- This part is the fulcrum on which a divider's two legs rock, each through 24°. It is fixed to neither.
- Datum: the pivot axis at mid-thickness. Each leg has a 60° vee groove across its full thickness, with both flanks 2.5 mm from the axis.
- A spring presses the legs onto it from opposite sides with up to about 130 N, and never lets go.
- Around the axis each leg's sides are milled flat over a 9 mm circle, 5.75 mm apart, give or take 0.03 mm.
- The part must also catch the legs if a sideways push at a tip, 200 mm away, tilts them. It must never bind.
- Greased at assembly, oiled now and then. 3,000 a year.

Two vees closing on one axis call for a plain cylinder, 5 mm in diameter, which touches all four flanks at any angle. Catching the legs calls for a flange at each end. They are 8.6 mm across, so they stay 0.2 mm inside the edge of the milled circle, and 1.5 mm thick.

The distance between the flanges is the size that matters. Over an 8.6 mm flange, each 0.05 mm of play lets a tip tilt by more than 1 mm, yet a tight spool would stop the tool. I take 5.80 mm, 0.05 mm over the legs, and hold each inner face to ±0.02 mm. Only a spool and a leg that are both at or near their limits could still bind, by up to 0.02 mm, so the gap is gauged at the lathe.

Free-cutting brass C360 turns cleanly and runs well on greased steel. The waist and both inner faces are cut in one chucking with the same blade, which is what makes that tolerance practical. The rims are chamfered 0.3 mm, and the piece is tumbled and polished.

CAD program (CadQuery, mm):

```python
"""Spool."""

import cadquery as cq

CHAMFER = 0.3
CHEEK_T = 5.75
FLANGE_D = 8.6
FLANGE_T = 1.5
END_PLAY = 0.05                                         # of each leg between the flanges
WAIST_D, WAIST_L = 5, CHEEK_T + END_PLAY
SPOOL_L = WAIST_L + 2 * FLANGE_T

groove = (
    cq.Workplane("XY")
    .circle(FLANGE_D)
    .circle(WAIST_D / 2)
    .extrude(WAIST_L / 2, both=True)
)

spool = (
    cq.Workplane("XY")
    .cylinder(SPOOL_L, FLANGE_D / 2)
    .faces("<Z or >Z")
    .edges()
    .chamfer(CHAMFER)
    .cut(groove)
)

result = spool
```
